This lid closes a plug-in power module's case, 201 mm long, 77 wide and 80 high, and carries its top grounding spring; 200,000 are needed a year. From the fan end, one outer side and the underside: the 1 mm side walls end 66.8 up, dropping to 59.5 beyond 189.2 along, and each has two tongues 31.5 wide, centred 68 and 155 along, rising to 72.4 and lying 1.25 to 2.25 inside the outer face. The fan bracket fills both sides up to 25 along, lips below support the lid at 79 up, and M3 threads wait behind each side at 32 along, 73.6 up and at 196 along, 67.2 up. Their M3 × 5 screws have undercut 90° heads, 6 mm across and 0.8 deep. The spring, 0.25 thick, has three 4.2 mm holes 149 along, 23 apart about the middle, and seven 6 mm fingers at 9.2 pitch, whose bows at 168.7 must reach the bay above.

The lid must lock to both walls, leave the spring free and stay within the case's outline. It is pressed from 1.0 mm galvanised steel in a progressive die, which 200,000 a year pays for.

Flanges 12.6 mm deep start 26 mm along, clear of the fan bracket. Each has one 31.5 mm tongue at 111.5, between the wall's two. It steps inward 1.25 mm and reaches 5 mm behind the wall, so the long seam is held on both sides without a screw in the middle. Countersunk holes at the flange ends meet the M3 threads; at the outer end the flange drops to 62.6 to surround the lower one.

Seven windows of 12 × 7 mm leave each finger 0.5 mm at either side. Three half-sheared pegs of 4 mm enter the spring's holes and are spread to 4.7 mm. They hold it without rivets and without holes through the lid.

CAD program (CadQuery, mm):

```python
"""Cover."""

from math import radians, tan
import cadquery as cq

LENGTH, WIDTH, HEIGHT = 201, 77, 80
T, CORNER, RELIEF = 1.0, 0.5, 1.5           # sheet, which is bent at an inside radius of T
MID = WIDTH / 2
SEAM_X = 26
WALL_TOP = 66.8
FLANGE_Z = 67.4
STEP_X = 189.2
LOBE_Z = 62.6
TONGUE_W = 31.5
TONGUE_X = 111.5
TONGUE_LAP = 5
TONGUE_PLAY = 0.25
JOGGLE_ANGLE = 30
END_X = LENGTH - 5                          # clear of the bend in the case's end panel, behind the flange
FRONT_SCREWS = [(32, 23.1), (32, 73.6)]     # wall, cover
REAR_SCREWS = [(END_X, 9.5), (END_X, 51.8), (END_X, 67.2)]  # wall, wall, cover
COVER_SCREWS = [FRONT_SCREWS[1], REAR_SCREWS[2]]
CSK_D = 6.4
CSK_HOLE = 5
PEG_D = 4
PEG_H = 0.6
PEG_HEAD = 4.7
SPRING_T = 0.25
TOP_FINGERS = 7
TOP_PITCH = 9.2
BOW_X = 168.7
TOP_WINDOW, TOP_ROOT_X, TOP_PEG_PITCH = (12, 7), 149, 23


def joggle(x, width, root, start, tip, depth=T):
    """A tongue of the side at y = 0 that runs from z = root down to z = tip, and steps inward at z = start."""
    end = start - depth / tan(radians(JOGGLE_ANGLE))
    mitre = T / 2 * tan(radians(JOGGLE_ANGLE / 2))
    near = cq.selectors.NearestToPointSelector
    return (
        cq.Workplane("YZ", origin=(x - width / 2, 0, 0))
        .polyline([
            (0, root), (0, start - mitre), (depth, end - mitre), (depth, tip),
            (depth + T, tip), (depth + T, end + mitre), (T, start + mitre), (T, root),
        ])
        .close()
        .extrude(width)
        .edges(near((x, 0, start - mitre)) + near((x, depth + T, end + mitre)))
        .fillet(2 * T)  # outside of both bends
        .edges(near((x, T, start + mitre)) + near((x, depth, end - mitre)))
        .fillet(T)      # inside of both bends
    )


def dimples(body, points, staked):
    """Half-sheared pegs: a pit outside, a peg inside that is spread over a spring."""
    roof = cq.Workplane("XY", origin=(0, MID, HEIGHT))
    pits = roof.pushPoints(points).circle(PEG_D / 2).extrude(-PEG_H)
    pegs = (
        roof.workplane(offset=-T)
        .pushPoints(points)
        .circle(PEG_D / 2)
        .extrude(-(SPRING_T if staked else PEG_H))
    )
    body = body.cut(pits).union(pegs)
    if staked:
        heads = (
            roof.workplane(offset=-T - SPRING_T)
            .pushPoints(points)
            .circle(PEG_HEAD / 2)
            .extrude(-(PEG_H - SPRING_T) * (PEG_D / PEG_HEAD) ** 2)
        )
        body = body.union(heads)
    return body


staked = True

lip = (
    cq.Workplane("YZ", origin=(SEAM_X, 0, 0))
    .moveTo(3 * T, HEIGHT)
    .lineTo(2 * T, HEIGHT)
    .tangentArcPoint((-2 * T, -2 * T))
    .lineTo(0, HEIGHT - 3 * T)
    .lineTo(T, HEIGHT - 3 * T)
    .lineTo(T, HEIGHT - 2 * T)
    .tangentArcPoint((T, T))
    .lineTo(3 * T, HEIGHT - T)
    .close()
    .extrude(LENGTH - SEAM_X)
)

lobe = STEP_X + T
skirt = (
    cq.Workplane("XZ")
    .polyline([
        (SEAM_X, FLANGE_Z), (lobe, FLANGE_Z), (lobe, LOBE_Z),
        (LENGTH, LOBE_Z), (LENGTH, HEIGHT - 2 * T), (SEAM_X, HEIGHT - 2 * T),
    ])
    .close()
    .extrude(-T)
    .edges("|Y and (not >Z)")
    .fillet(T)
)
notch = (
    cq.Workplane("XZ", origin=(TONGUE_X, 0, FLANGE_Z))
    .rect(TONGUE_W + 2 * RELIEF, 6)
    .extrude(-T)
    .edges("|Y")
    .fillet(CORNER)
)
tongue = joggle(TONGUE_X, TONGUE_W, FLANGE_Z + 4, FLANGE_Z + 1.8, WALL_TOP - TONGUE_LAP, T + TONGUE_PLAY)

flange = (
    skirt.cut(notch)
    .union(lip)
    .union(tongue)
    .copyWorkplane(cq.Workplane("XZ"))
    .pushPoints(COVER_SCREWS)
    .cskHole(CSK_HOLE, CSK_D, 90)
)

front = (
    cq.Workplane("XY", origin=(0, MID, HEIGHT - T))
    .box(SEAM_X - RELIEF, WIDTH - T, T, centered=(False, True, False))
    .edges("|Z")
    .fillet(CORNER)
)
windows = (
    cq.Workplane("XY", origin=(BOW_X, MID, HEIGHT))
    .rarray(1, TOP_PITCH, 1, TOP_FINGERS)
    .rect(*TOP_WINDOW)
    .extrude(-T)
    .edges("|Z")
    .fillet(CORNER)
)
cover = (
    cq.Workplane("XY", origin=(0, MID, HEIGHT - T))
    .box(LENGTH, WIDTH - 6 * T, T, centered=(False, True, False))
    .union(front)
    .cut(windows)
    .union(flange)
    .union(flange.mirror("XZ", (0, MID, 0)))
)
cover = dimples(cover, [(TOP_ROOT_X, i * TOP_PEG_PITCH) for i in (-1, 0, 1)], staked)

result = cover
```
